- Sits on the last drive of a robot arm, and carries the tool flange and a lamp board. 400 a year.
- Datum: the drive's seam, z towards the tool; angles about z.
- Drive output: face at z = 40, 46 mm spigot 6.5 mm high, eight M5 on 36 mm from 22.5°, a 4 mm dowel at 45°. A 26.7 mm nose reaches z = 48.
- The drive's fixed 90 mm rim, whose screw heads reach z = 36.5, needs a cover with a 96 × 4 mm lip seal, at z = 1 to 5.
- Lamp board: ring, 97 mm outside, 63 mm inside, underside at z = 49, three M3 on 84 mm from 60°. A 3.5 mm cable reaches it from the axis, at 0°.
- Light ring: bore 98.1 mm, standing at z = 35, sealed to the head.
- Tool flange: underside at z = 57, 45.46 mm spigot 2 mm long, eight M4 on 53 mm from 22.5°, a 3 mm dowel at 180°.
- Torque up to 95 N m, with a 10 kg tool.
- Coolant mist, IP54.

Nearly every face here is round about one axis, and the bores for the two spigots must run true to each other, so I turn the head from 6061 bar and then drill and mill it.

Its lower half is a 100 mm skirt with a 92 mm bore: 4 mm of wall, and 1 mm of air round the fixed rim. The lip seal sits in the skirt's mouth. An 8 mm web takes the M5 screws, and its 27 mm bore passes over the nose, which leads the head on before spigot and dowel engage.

Outside, a step at z = 35 carries the light ring. The 98 mm neck above it has an O-ring groove of 94.9 mm, which squeezes a 2 mm cord by a fifth. The neck ends in a deck at z = 47; spacers of 2 mm lift the lamp board off it.

Inside the board a rim of 62 mm rises to the flange and takes its M4 threads. One 8 mm slot through the rim, between two screws, lets the cable out to the board.

The part in CadQuery (millimetres):

```python
"""Tool head. Sits on the output of the arm's last drive, J6; the tool board, which carries the lamps, lies over its deck, inside the light ring."""

import math
import cadquery as cq

SEAM_GAP = 1
LEAD = 0.5  # lead-in chamfers
SLIP = 0.04
PITCH = {3: 0.5, 4: 0.7, 5: 0.8, 6: 1, 8: 1.25, 10: 1.5}
CLEAR = {3: 3.4, 4: 4.5, 5: 5.5, 6: 6.6, 8: 9, 10: 11}
WASHER = {5: (9, 1), 6: (11, 1.6)}  # hardened and captive, under the heads of the links' screws
DOWEL = 4
DOWEL_LEAD = 0.4
PIN = 3
PIN_IN = 5
LINK_PILOT = 2.5
SEAL_WIDE = 4
SEAM_SEAL = 3  # the section of the lip seal in a link's skirt

barrel, flange, neck, cross_wide = 100, 90, 28, 12
bore, inner, web = 16, 46, 8
link_pcd, link_screw, link_screws = 36, 5, 8
out = neck + cross_wide  # output face
recess = flange + 2  # the link's skirt round the flange
seam_seal = flange + 2 * SEAM_SEAL
web_back = out + web
spot = link_pcd + WASHER[link_screw][0] + 0.5
link_bore = bore + 11
dowel_turn = 180 / link_screws

GROOVE_WIDE = 2.65
HEAD_STEP, HEAD_NECK, HEAD_DECK, HEAD_RIM, HEAD_TOP, HEAD_SLOT = 35, 98, 47, 62, 57, 8
HEAD_TURN = 22.5  # of the head's screws, so that the tool board's cables pass between two of them
NECK_GROOVE = 94.9
NECK_GROOVE_LOW = 41.5
FLANGE_PCD = 53
FLANGE_SCREWS = 8
FLANGE_TURN = 22.5
FLANGE_PIN_TURN = 180
TOOL_BOARD_PCD = 84


def polar(d, turn):
    return d / 2 * math.cos(math.radians(turn)), d / 2 * math.sin(math.radians(turn))


def circle_of(pcd, count, turn=0):
    return [polar(pcd, turn + 360 * k / count) for k in range(count)]


def broken(profile):
    """A turned profile of (diameter, z) corners, with the chamfer cut that a third number asks for."""
    out = []
    for k, (d, z, *size) in enumerate(profile):
        for d2, z2, *_ in (profile[k - 1], profile[(k + 1) % len(profile)]) if size else ():
            share = size[0] / math.hypot((d2 - d) / 2, z2 - z)
            out.append((d + (d2 - d) * share, z + (z2 - z) * share))
        out += [] if size else [(d, z)]
    return out


def level(z):
    return cq.Workplane("XY", origin=(0, 0, z))


def tap_drill_depth(size, depth):
    return depth + 3 * PITCH[size]


HEAD_SCREW_POINTS, HEAD_DOWEL_POINT = circle_of(link_pcd, link_screws, HEAD_TURN), polar(link_pcd, HEAD_TURN + dowel_turn)
FLANGE_PIN_POINT = polar(FLANGE_PCD, FLANGE_PIN_TURN)
HEAD_PROFILE = [(link_bore, web_back, 0.3), (spot, web_back), (spot, HEAD_TOP, LEAD), (HEAD_RIM, HEAD_TOP, LEAD), (HEAD_RIM, HEAD_DECK), (HEAD_NECK, HEAD_DECK, LEAD),
                (HEAD_NECK, NECK_GROOVE_LOW + GROOVE_WIDE), (NECK_GROOVE, NECK_GROOVE_LOW + GROOVE_WIDE),
                (NECK_GROOVE, NECK_GROOVE_LOW), (HEAD_NECK, NECK_GROOVE_LOW),
                (HEAD_NECK, HEAD_STEP), (barrel, HEAD_STEP), (barrel, SEAM_GAP, LEAD), (seam_seal, SEAM_GAP, LEAD), (seam_seal, SEAM_GAP + SEAL_WIDE),
                (recess, SEAM_GAP + SEAL_WIDE), (recess, out - LINK_PILOT),
                (inner + SLIP, out - LINK_PILOT, LEAD), (inner + SLIP, out), (link_bore, out, LEAD)]

head = (
    cq.Workplane("XZ")
    .polyline([(d / 2, z) for d, z in broken(HEAD_PROFILE)])
    .close()
    .revolve(360, (0, 0, 0), (0, 1, 0))
)

# screws and dowel of the link
dowel_face = cq.Workplane(cq.Plane(origin=(*HEAD_DOWEL_POINT, out), xDir=(1, 0, 0), normal=(0, 0, -1)))
head = head.copyWorkplane(level(web_back)).pushPoints(HEAD_SCREW_POINTS).hole(CLEAR[link_screw], web)
head = head.copyWorkplane(dowel_face).pushPoints([(0, 0)]).cskHole(DOWEL + 0.02, DOWEL + 0.02 + 2 * DOWEL_LEAD, 90, web)

# pin of the tool flange, screws of the tool board, tapped holes of the tool flange
head = head.copyWorkplane(level(HEAD_TOP)).pushPoints([FLANGE_PIN_POINT]).hole(PIN - 0.02, PIN_IN)
head = (
    head.copyWorkplane(level(HEAD_DECK))
    .pushPoints(circle_of(TOOL_BOARD_PCD, 3, 60))
    .hole(3, HEAD_DECK - out + LINK_PILOT)
)
head = (
    head.copyWorkplane(level(HEAD_TOP))
    .pushPoints(circle_of(FLANGE_PCD, FLANGE_SCREWS, FLANGE_TURN))
    .cboreHole(4 - PITCH[4], 4, 9, tap_drill_depth(4, 9))
)

# way for the tool board's cable
head = head.cut(
    cq.Workplane("XY", origin=(HEAD_RIM / 2, 0, web_back))
    .box(HEAD_RIM / 2, HEAD_SLOT, HEAD_TOP - web_back, centered=(True, True, False))
)

result = head
```
